This is the body of a bench gel electrophoresis cell, 2,000 a year, within 220 x 160 mm; it holds 300 ml of live buffer (170 V peak) plus 50 ml of tray and gel, and is rinsed and dried upside down. With x and y from the chamber's middle and z from the bench, it seats a 109 x 59 mm tray, admits a 117 x 117 mm gel, and carries wire electrodes in two end wells and a lid at z = 52. A mains supply 38.5 mm wide, with rails 43.3 mm wide that top out 15.5 mm above its underside, slides along x = 91.5 onto two 2.5 mm pins, 16 mm apart at y = -30, z = 37, beside two lid switches; its side ridge needs 1.8 mm of give, has a 56° rear flank and must hold above 15 N but release below 30 N, and its shutter must rise 3.5 mm before the pins enter.

Live buffer must not leak towards the switches, so the body is one polycarbonate moulding, and the chamber has no joint or hole below the electrode grooves at z = 49. A seat 110 x 60 mm and 2 mm deep leaves the tray about 0.9 mm of play. Below the fill step at z = 35.5 lie 131 x 117 x 33 mm less the platform, plus the seat: about 360 ml. Platform and bay are hollow underneath, which avoids thick sections.

The bay floor is at z = 24. Ribs end 0.2 mm above the supply's rails and hold it down. Two 6 mm ramps lift the shutter.

A slit frees a wall tongue 2.7 mm thick and 11.5 mm high. Bent 1.8 mm at 28.5 mm from its root, it needs 3 x 2,350 x 19 x 1.8 / 28.5³ = 10 N, and the flank makes that 10 x tan 56° = 15 N before friction. High friction could pass 30 N, so this needs testing. A 30 x 3 mm drain empties the switch box.

CAD program (CadQuery, mm):

```python
"""Tank."""

from math import radians, tan
import cadquery as cq

DRAFT, RIB_DRAFT = 1, 0.6
SIDES = (-1, 1)
RIM_Z, WALL = 52, 2.5
CHAMBER_X, CHAMBER_Y = 66.5, 59.5  # takes a long gel of 117 x 117
RIM_LEFT, RIM_RIGHT, RIM_Y, RIM_T = -73, 117, 65, 4
FILL_Z, FILL_STEP = 35.5, 0.25  # 300 ml of buffer round a gel on its tray
PLATFORM_X, PLATFORM_Z, ARCH_Z = 32, 23.5, 19
SEAT_X, SEAT_Y = 30, 55  # takes one 109 x 59 gel tray or two 54 x 59
PANEL_X = (41.5, 110)
TANK_GATE, TANK_SPRUE, DIMPLE = (49, 0), 5, 0.5
POST = 6
POST_EDGE = 1.6
GLUE = 0.1
BAY_X, BAY_W, BAY_Z, BAY_END = 91.5, 44, 24, 48
BAY_LEFT, BAY_RIGHT = BAY_X - BAY_W / 2, BAY_X + BAY_W / 2
BEVEL_Y, BEVEL_Z = 31, 40
PIN_WALL, BOX_REAR, BOX_STEP, LEDGE = -30.5, -34, -53, 0.8
BOX_NOTCH = 0.6  # shallow corner steps keep the wall thin
BOX_Z, DRAIN_L, DRAIN_W = 7.5, 30, 3  # the switch box's floor and drain stand clear of the bench
TOWER_Y, TOWER_SEAT, TOWER_Z = -46.5, 35, 43  # hollow tower for the carrier's screw
LABEL_L, LABEL_W, LABEL_Y, FILM_T = 47.5, 11, -46.5, 0.125
RIB_Y, RIB_T, RIB_GAP = -1, 2, 38.8
HOLD_Z = 39.7  # the ribs end here and hold the supply's rails down
RAMP_X, RAMP_W, RAMP_H, RAMP_TOE, RAMP_TOP, RAMP_FOOT = 4, 2.5, 6, 1.2, -17.5, -10
SLIT, TONGUE_END, TONGUE_Z, TONGUE_BACK = 1.2, 0.5, 36.7, BAY_RIGHT + 2.5  # upper slit of the snap tongue
GROOVE_Y, GROOVE_W, GROOVE_Z, GROOVE_END = -62.2, 1.6, 49, 84  # groove for the anode lead
STRIP_W, STRIP_T = 4, 0.5
RISER_X = CHAMBER_X - 1.3
RISER_Y = CHAMBER_Y - 1.3
TAIL = 10
PIN_X = 8
PIN_D = 2.5
COLLAR_D = 4
COLLAR_T = 2.6
COLLAR_PRESS = 0.03
CARRIER_T = 1.5
CARRIER_REAR = -37
SEAM_Z = 13
PILLAR_D = 5.6
SCREW_BORE = 2.9
HEAD_ROOM = 5.6
PIN_Z = BAY_Z + SEAM_Z
WALL_LEAN = (RIM_Z - PIN_Z) * tan(radians(RIB_DRAFT))
PIN_Y = PIN_WALL + WALL_LEAN


def block(x0, x1, y0, y1, z0, z1, angle=DRAFT, r=0, end_r=0):
    """A drafted block, its plan given at z0; end_r rounds the edges at z1."""
    plan = cq.Sketch().rect(abs(x1 - x0), abs(y1 - y0))
    if r:
        plan = plan.vertices().fillet(r)
    body = (
        cq.Workplane("XY", origin=((x0 + x1) / 2, (y0 + y1) / 2, z0))
        .placeSketch(plan)
        .extrude(z1 - z0, taper=angle)
    )
    if end_r:
        body = body.faces(">Z" if z1 > z0 else "<Z").edges().fillet(end_r)
    return body


def rounds(place, d, z0, z1, angle=0):
    """An upright boss, pin or hole, d across at z0."""
    return cq.Workplane("XY", origin=(*place, z0)).circle(d / 2).extrude(z1 - z0, taper=angle)


def across(points, x0, x1):
    """A side profile of (y, z) points, extruded from x0 to x1."""
    return cq.Workplane("YZ", origin=(x0, 0, 0)).polyline(points).close().extrude(x1 - x0)


def lengthwise(places, d, y0, y1):
    """Pins or holes along y, at (x, z) places."""
    return cq.Workplane("XZ", origin=(0, y0, 0)).pushPoints(places).circle(d / 2).extrude(y0 - y1)


def slab(x, y, thickness, r):
    """A rounded rectangle of sheet, lying on z = 0."""
    return block(-x / 2, x / 2, -y / 2, y / 2, 0, thickness, 0, r=r)


def tank_outside():
    x, y = CHAMBER_X + WALL, CHAMBER_Y + WALL
    return (
        block(-x, x, -y, y, RIM_Z, 0, r=WALL, end_r=1)
        .union(block(PANEL_X[0], RIM_RIGHT, -y, BAY_END, RIM_Z, 0, r=2, end_r=1))
        .union(block(RIM_LEFT, BAY_LEFT, -RIM_Y, RIM_Y, RIM_Z, RIM_Z - RIM_T, r=2))
        .union(block(0, RIM_RIGHT, -RIM_Y, BOX_STEP, RIM_Z, RIM_Z - RIM_T, r=2))
        .union(block(*PANEL_X, -y - 0.5, BOX_STEP, RIM_Z, 0))  # raised name panel
    )


def tongue_slit():
    """The slit round the snap tongue, and the recess that thins it."""
    root, outside = PIN_WALL + 1, RIM_RIGHT + 3
    slit = block(BAY_X + RIB_GAP / 2, outside, root, TONGUE_END + SLIT, BAY_Z, HOLD_Z, 0)
    return slit.cut(block(BAY_X, TONGUE_BACK, root, TONGUE_END, BAY_Z + SLIT, TONGUE_Z, 0))


def rib_window():
    """The room under the left rib, open through the bay's floor, which it drains."""
    return block(BAY_LEFT - 0.3, BAY_X - RIB_GAP / 2 + 0.6, RIB_Y - RIB_T, RIB_Y + RIB_T, BAY_Z - WALL - 1, HOLD_Z, RIB_DRAFT)


def label_seat(x):
    return slab(LABEL_L + 0.4, LABEL_W + 0.4, FILM_T, 1.7).translate((x, LABEL_Y, RIM_Z - FILM_T))


seat_z = RIM_Z - CARRIER_T
tank = tank_outside()

# chamber, with a step for the fill line and a ribbed pocket in each corner
x, y = CHAMBER_X, CHAMBER_Y
tank = tank.cut(block(-x, x, -y, y, RIM_Z, FILL_Z))
tank = tank.cut(block(FILL_STEP - x, x - FILL_STEP, FILL_STEP - y, y - FILL_STEP, RIM_Z, WALL, r=WALL, end_r=1))
lean = (RIM_Z - WALL) * tan(radians(DRAFT))
near, far, proud = POST + 2 * GLUE - lean, POST + 1.3 + lean, POST_EDGE + lean
for i in SIDES:
    for j in SIDES:
        tank = (
            tank.cut(block(i * x, i * (x - far), j * y, j * (y - far), RIM_Z, WALL))
            .union(block(i * (x - near), i * (x - far), j * (y - proud), j * (y + 1.2), WALL, RIM_Z))
            .union(block(i * (x - proud), i * (x + 1.2), j * (y - near), j * (y - far), WALL, RIM_Z))
        )

# platform, tray seat and the arch below
tank = (
    tank.union(block(-PLATFORM_X, PLATFORM_X, -y - 1, y + 1, WALL, PLATFORM_Z))
    .cut(block(-SEAT_X, SEAT_X, -SEAT_Y, SEAT_Y, PLATFORM_Z, ARCH_Z + WALL))
    .cut(block(WALL - PLATFORM_X, PLATFORM_X - WALL, -RIM_Y, RIM_Y, 0, ARCH_Z, end_r=1))
)

# a hollow in the underside, which lets the nippers cut the sprue flush with the standing face
tank = tank.cut(rounds(TANK_GATE, TANK_SPRUE + 5, 0, DIMPLE, 45))
tank = tank.union(rounds(TANK_GATE, TANK_SPRUE, DIMPLE, 0, DRAFT))

# supply bay, hollow below, with guide ribs and shutter ramps
tank = (
    tank.cut(block(BAY_LEFT, BAY_RIGHT, PIN_WALL, BAY_END + 2, RIM_Z, BAY_Z, RIB_DRAFT))
    .cut(block(BAY_LEFT - 1, BAY_RIGHT, PIN_WALL - 1, BAY_END + 2, 0, BAY_Z - WALL))
    .cut(across([(BEVEL_Y, RIM_Z), (BAY_END, BEVEL_Z), (BAY_END, RIM_Z)], BAY_X, RIM_RIGHT + 1))
)
for s in SIDES:
    ramp = BAY_X + s * RAMP_X
    tank = tank.union(
        block(BAY_X + s * RIB_GAP / 2, BAY_X + s * (BAY_W / 2 + 1), RIB_Y - RIB_T / 2, RIB_Y + RIB_T / 2, BAY_Z, RIM_Z, RIB_DRAFT)
    ).union(block(ramp - RAMP_W / 2, ramp + RAMP_W / 2, PIN_WALL - 1, RAMP_FOOT, BAY_Z, BAY_Z + RAMP_H))
ramp_slope = [(RAMP_FOOT, BAY_Z + RAMP_TOE), (RAMP_FOOT + 1, BAY_Z + RAMP_H), (RAMP_TOP, BAY_Z + RAMP_H)]
tank = tank.cut(across(ramp_slope, BAY_X - PIN_X, BAY_X + PIN_X))

# slits free the snap tongue, which carries the lower part of the right rib
tank = (
    tank.cut(block(BAY_RIGHT - 2, BAY_RIGHT, PIN_WALL + 1, TONGUE_END + SLIT, 0, BAY_Z))
    .cut(tongue_slit())
    .cut(rib_window())
)

# switch box, hollow below; the carrier rests on a ledge and two ribs, and is screwed to a tower
tank = tank.cut(block(BAY_LEFT, BAY_RIGHT, BOX_STEP, BOX_REAR, RIM_Z, BOX_Z, RIB_DRAFT))
for ledge, floor in ((0, seat_z), (LEDGE, BOX_Z)):
    tank = tank.cut(block(BAY_LEFT + BOX_NOTCH, BAY_RIGHT - BOX_NOTCH, ledge - y, BOX_STEP + 2, RIM_Z, floor, RIB_DRAFT))
for wall in (BAY_LEFT, BAY_RIGHT):
    tank = tank.union(block(wall - 1.6, wall + 1.6, CARRIER_REAR - 5, CARRIER_REAR - 2.8, BOX_Z, seat_z, RIB_DRAFT))
tank = tank.cut(block(BAY_LEFT - 1, BAY_RIGHT, 1 - y, PIN_WALL, 0, BOX_Z - WALL))
tank = tank.cut(slab(DRAIN_L, DRAIN_W, WALL, 1).translate((BAY_X, CARRIER_REAR, BOX_Z - WALL)))
tower = (BAY_X, TOWER_Y)
tank = (
    tank.union(rounds(tower, 10, BOX_Z, TOWER_SEAT + WALL, DRAFT))
    .union(rounds(tower, PILLAR_D, TOWER_SEAT, TOWER_Z, DRAFT))
    .cut(rounds(tower, HEAD_ROOM + 1, BOX_Z - WALL, TOWER_SEAT, DRAFT))
    .cut(rounds(tower, SCREW_BORE, TOWER_SEAT, TOWER_Z, RIB_DRAFT))
    .cut(label_seat(BAY_X))
)
pins = [(BAY_X + s * PIN_X, PIN_Z) for s in SIDES]
tank = tank.cut(lengthwise(pins, PIN_D + 0.1, PIN_Y, BOX_REAR - 1))
tank = tank.cut(lengthwise(pins, COLLAR_D - COLLAR_PRESS, PIN_Y + 1, PIN_Y - COLLAR_T))

# wire grooves in the rim
half = GROOVE_W / 2
strip_half = STRIP_W / 2 + GLUE
tank = (
    tank.cut(
        block(
            -CHAMBER_X - 1 - GLUE, GROOVE_END + 1 + GLUE,
            GROOVE_Y - strip_half, GROOVE_Y + strip_half,
            RIM_Z, RIM_Z - STRIP_T, 0, r=1 + GLUE,
        )
    )
    .cut(block(-RISER_X - half, GROOVE_END, GROOVE_Y - half, GROOVE_Y + half, RIM_Z, GROOVE_Z, 0))
    .cut(block(-RISER_X - half, -RISER_X + half, GROOVE_Y, -RISER_Y, RIM_Z, GROOVE_Z, 0))
    .cut(block(GROOVE_END - 6, GROOVE_END, GROOVE_Y, BOX_STEP, RIM_Z, GROOVE_Z, 0))
    .cut(block(RISER_X, RISER_X + TAIL, -RISER_Y - half, -RISER_Y + half, RIM_Z, GROOVE_Z, 0))
)

result = tank
```
